The front half of a split clamp holds a motor spindle upright on a machine's slide. The rear half exists. Origin: spindle axis, at mid-height of the clamp.

- The spindle body is a plain cylinder, 75 mm in diameter.
- The rear half is 124 mm wide and 68 mm high. Its joint face lies 1 mm behind the axis, with four M6 threads, 15 mm deep, at 51 mm each side and 17 mm above and below.
- An 82 mm spindle head begins 34 mm above the origin, so nothing may stand higher.
- If the tool runs into the table, 2,100 N pushes the spindle upward; it must not slip.
- The thin spindle housing must be gripped evenly, without dents.
- A technician changes the spindle from the front with a hex key.
- 100 are needed a year.

Only friction resists the upward push, because the spindle's head rests on top of the clamp and stops it only from sliding down. Two halves pressed together by four screws hold 2 x 0.15 x 4 times the force of one screw. For 2,100 N each M6 must pull 1,750 N, which takes 0.2 x 1,750 N x 6 mm = 2.1 N m, with nothing in hand. Friction and torque both scatter, so the screws are tightened to 4 N m: each then pulls about 3,300 N, and the clamp holds about 4,000 N.

A half bore of 75 mm spreads that grip over the full 68 mm height. I mill the cap from 6061-T6 and match the rear half's 124 mm width.

The joint face stops 1 mm in front of the axis. That leaves a 2 mm gap between the halves, so the screws squeeze the spindle and not the joint. The front lies 47 mm from the axis, which leaves 9.5 mm of metal at the thinnest place.

The screw heads sink 10 mm into the front. M6 x 50 screws then reach 12 mm into the rear half.

The part in CadQuery (millimetres):

```python
"""Clamp cap."""

import cadquery as cq

CLEAR = {3: 3.4, 4: 4.5, 5: 5.5, 6: 6.6, 8: 9, 10: 11, 12: 13.5}
COUNTERBORE = {3: 6.5, 4: 8, 5: 10, 6: 11, 8: 15, 10: 18}
# all edges, the spindle bore's too, are drawn square and chamfered 0.3 in milling
CLAMP_W = 124
CLAMP_H = 68
CLAMP_FRONT = -47
CLAMP_GAP = 1
CLAMP_PITCH = (102, 34)
SPINDLE_D = 75

spindle = cq.Workplane("XY").circle(SPINDLE_D / 2).extrude(CLAMP_H / 2, both=True)

half = (
    cq.Workplane("XY", origin=(0, CLAMP_FRONT, 0))
    .box(CLAMP_W, -CLAMP_FRONT - CLAMP_GAP, CLAMP_H, centered=(True, False, True))
    .cut(spindle)
    .faces("<Y")
    .workplane(origin=(0, 0, 0))
    .rarray(*CLAMP_PITCH, 2, 2)
    .cboreHole(CLEAR[6], COUNTERBORE[6], 10)
)

result = half
```
